- The arm by which a hand turns a tool post's locking cam.
- Datum: the post's vertical axis.
- Root: a 12 H8 socket, 4 deep, its floor 20.5 mm from the axis, rising 15° outward. Behind the floor is an M8 hole with 9 mm of thread, and past that a fixed sleeve that must not be touched.
- Outer end: a knob 33 long with an M8 hole 20 deep.
- A 100 N pull at the middle of the knob must give at least 12 N m at the axis. Pulls of 250 N happen and may not bend it.
- Knob and all, it must swing within 170 mm of the axis.
- It is tightened with a spanner to 20 N m and must not work loose.
- Oily hands, coolant; 3,000 a year.

I start from the pull. With 101 mm between the shoulders, the middle of the knob is 134 mm from the axis, so 100 N gives 13.4 N m, and the knob's end swings at about 153.

The thread must not carry the bending alone: at 250 N its 6.4 mm neck would see 1,140 MPa. The plain rod therefore fills the socket and its shoulder is pulled onto the floor. The rod's worst section is then at the spanner flats, 250 N × 108.5 mm / 150 mm³ = 180 MPa. The neck keeps 12.5 kN / 32 mm² = 390 MPa from tightening, so I use toughened 42CrMo4. Being only 2 mm long, it stretches just 4 µm, which settling can use up, so the root thread also takes removable thread lock.

Bright bar of 12 h9 fits the socket as bought, so only the ends are turned. The root thread is 8 long and stops short of the sleeve. The outer one is 19, to nearly fill the knob. Both have relief necks with 0.5 mm radii, so the shoulders seat fully. Two flats, 10 across, start 5 mm outside the socket, where a spanner can reach them.

CAD program (CadQuery, mm):

```python
"""Lever, along Z from its root shoulder, which sits on the socket's floor, 20.5 mm from the post's axis."""

import cadquery as cq

BREAK = 0.25
UNDERCUT_R = 0.5
SOCKET_D = 12
LEVER_D, LEVER_L, LEVER_M = SOCKET_D - 0.02, 101, 8  # bright bar 12 h9
LEVER_ROOT, LEVER_TIP = 8, 19  # threaded ends, the one in the knob
FLATS, FLATS_Z, FLATS_L = 10, 9, 10
THREAD_RELIEF = {8: (6.4, 2), 20: (18, 3)}  # diameter and width


def threaded_end(m, shoulder, end):
    """Half section of a threaded spigot, from the relief at its shoulder to its chamfered end."""
    (neck, width), way, r = THREAD_RELIEF[m], 1 if end > shoulder else -1, m / 2
    c = r - neck / 2
    return [(r - c, shoulder), (r - c, shoulder + way * width), (r, shoulder + way * width), (r, end - way * c), (r - c, end)]


section = [
    (0, -LEVER_ROOT),
    *reversed(threaded_end(LEVER_M, 0, -LEVER_ROOT)),
    (LEVER_D / 2, 0),
    (LEVER_D / 2, LEVER_L),
    *threaded_end(LEVER_M, LEVER_L, LEVER_L + LEVER_TIP),
    (0, LEVER_L + LEVER_TIP),
]

lever = cq.Workplane("XZ").polyline(section).close().revolve(360, (0, 0, 0), (0, 1, 0))

# corners of the thread reliefs, without the two end faces
lever = (
    lever.edges(cq.selectors.RadiusNthSelector(0))
    .sort(lambda e: e.Center().z)[1:-1]
    .fillet(UNDERCUT_R)
)
lever = lever.edges(cq.selectors.RadiusNthSelector(-1)).chamfer(BREAK)

flats = (
    cq.Workplane("XY", origin=(0, 0, FLATS_Z))
    .circle(LEVER_D)
    .rect(FLATS, LEVER_D + 1)
    .extrude(FLATS_L)
)

result = lever.cut(flats)
```
